On top of a row of eleven battery cells, one insulating, flame-retardant part must place the series bars for welding, hold the sense wires and keep hot vent gas off them.

Datum: the row's middle, on the cells' top face; x runs along the row.
- Cells: 148 mm wide, 40 mm pitch. Posts: 16 mm across, 2.5 mm high, at y = ±57.5.
- Ten bars, 64 x 24 x 2 mm, lie on the posts. They are centred at x = 180, 140 and so on to -180, at y = +57.5 and -57.5 in turn. Their middles rise 3 mm.
- Vents: 12 x 20 mm, long side across the row, at y = 0.
- Wires: two 3.4 mm bundles at y = ±22, tied in turn near each cell with 2.5 mm cable ties.
- A film cover lies 10.5 mm up. On it, a rail with a flat 31 mm wide holds the cells down, against 154 N if the module tips over. Over each vent, cover and rail have a slot of 14 x 22 mm, which lets the gas out upward.

Room: 450 x 155 mm. Yearly need: 100,000.

One moulding in flame-retardant PC-ABS does all three jobs. Its deck is 1.8 mm thick and lies 0.7 mm below the posts' tops, so the bars rest on the posts and not on plastic.

The posts locate it through slots that leave 0.8 mm each way along the row, where cell spacing varies, and 0.3 mm across. A low fence round each bar, level with its top, leaves 0.4 mm and keeps the bar in place for welding.

Four ribs reach up to the cover. The inner two, at y = ±14.5, make a duct over the vents and part the gas from the wires. They also stand under the rail's flat: 154 N on 1,300 mm² is only 0.1 MPa. The outer two carry the cover's edges, and the bars' raised middles stay 3 mm below it.

Twelve small bridges take the cable ties. Their undersides are cored through windows in the deck, so the tool needs no slides. The ribs are 1.8 mm thick at the root, like the deck, with 1° of draft.

The part in build123d (millimetres):

```python
"""Carrier."""

from build123d import *

cells = 11
cell_t = 38
cell_w = 148
pad_gap = 2
film = 0.5
post_y, cell_post_d, post_h = 57.5, 16, 2.5
pitch = cell_t + pad_gap
row_l = cells * pitch - pad_gap + 2 * film
cell_xs = [(cells // 2 - i) * pitch for i in range(cells)]
carrier_t, carrier_h, rib, duct_y, vent = 1.8, 10.5, 1.8, 14.5, (14, 22)  # its deck lies 0.7 under the posts' tops
bar_w = 24
bar_t = 2
bridge, tie_window = (10, 4), (4, 12)  # moulded bridges for ties 2.5 wide, and the windows that core them
lane_y = 22
tie_ahead = 13


def grown(size, radius, by, **options):
    return RectangleRounded(size[0] + 2 * by, size[1] + 2 * by, radius + by, **options)


def level(z):
    return Plane.XY.offset(z)


def bar_places(side):
    """The series bars' middles, at +y and -y in turn; side 1 gives the mirrored part, for the module's second row of cells."""
    return [(x - pitch / 2, side * (post_y if i % 2 else -post_y)) for i, x in enumerate(cell_xs[:-1])]


def tie_windows(places, top):
    """The rooms under bridges that are top high."""
    with BuildPart() as p:
        with BuildSketch(), Locations(*places):
            RectangleRounded(*tie_window, 0.8)
        extrude(amount=top - rib, taper=3)
    return p.part


def tie_bridges(places, z, top):
    """Bars along X on a deck at z; a cable tie goes under each and round the bundle on it, with its head to the side."""
    with BuildSketch(level(z)) as bars, Locations(*places):
        RectangleRounded(*bridge, 1)
    extrude(bars.sketch, top - z, taper=1)
    add(tie_windows(places, top), mode=Mode.SUBTRACT)


def lane_ties(side):
    """One near each cell, in the two lanes in turn; the last is where the second lane leaves the row."""
    return [(x + tie_ahead, side * (-1) ** i * lane_y) for i, x in enumerate(cell_xs + cell_xs[:1])]


side = -1

pocket, fence = (pitch + bar_w + 0.8, bar_w + 0.8), post_h + bar_t
with BuildPart() as p:
    with BuildSketch():
        RectangleRounded(row_l, cell_w, 3)
    extrude(amount=carrier_t)
    with BuildSketch(level(carrier_t)), Locations(*bar_places(side)):  # a pocket for each bar
        grown(pocket, 0.8, rib)
    extrude(amount=fence - carrier_t, taper=1)
    with BuildSketch(level(carrier_t)):  # ribs that carry cover and rail; the inner ones keep vent gas off the wires
        with GridLocations(0, 2 * duct_y, 1, 2):
            Rectangle(row_l - 6, rib)
        with GridLocations(0, 2 * post_y + pocket[1] + rib + 0.8, 1, 2):
            Rectangle(row_l - 6, rib)
    extrude(amount=carrier_h - carrier_t, taper=1)
    with BuildSketch(level(fence)), Locations(*bar_places(side)):
        RectangleRounded(*pocket, 0.8)
    extrude(amount=carrier_t - fence, taper=1, mode=Mode.SUBTRACT)
    with BuildSketch():
        with GridLocations(pitch, 2 * post_y, cells, 2):  # the posts locate it
            SlotOverall(cell_post_d + 1.6, cell_post_d + 0.6)
        with GridLocations(pitch, 0, cells, 1):
            SlotOverall(vent[1], vent[0], rotation=90)
    extrude(amount=carrier_t, mode=Mode.SUBTRACT)
    tie_bridges(lane_ties(side), carrier_t, carrier_t + rib)

result = p.part
```
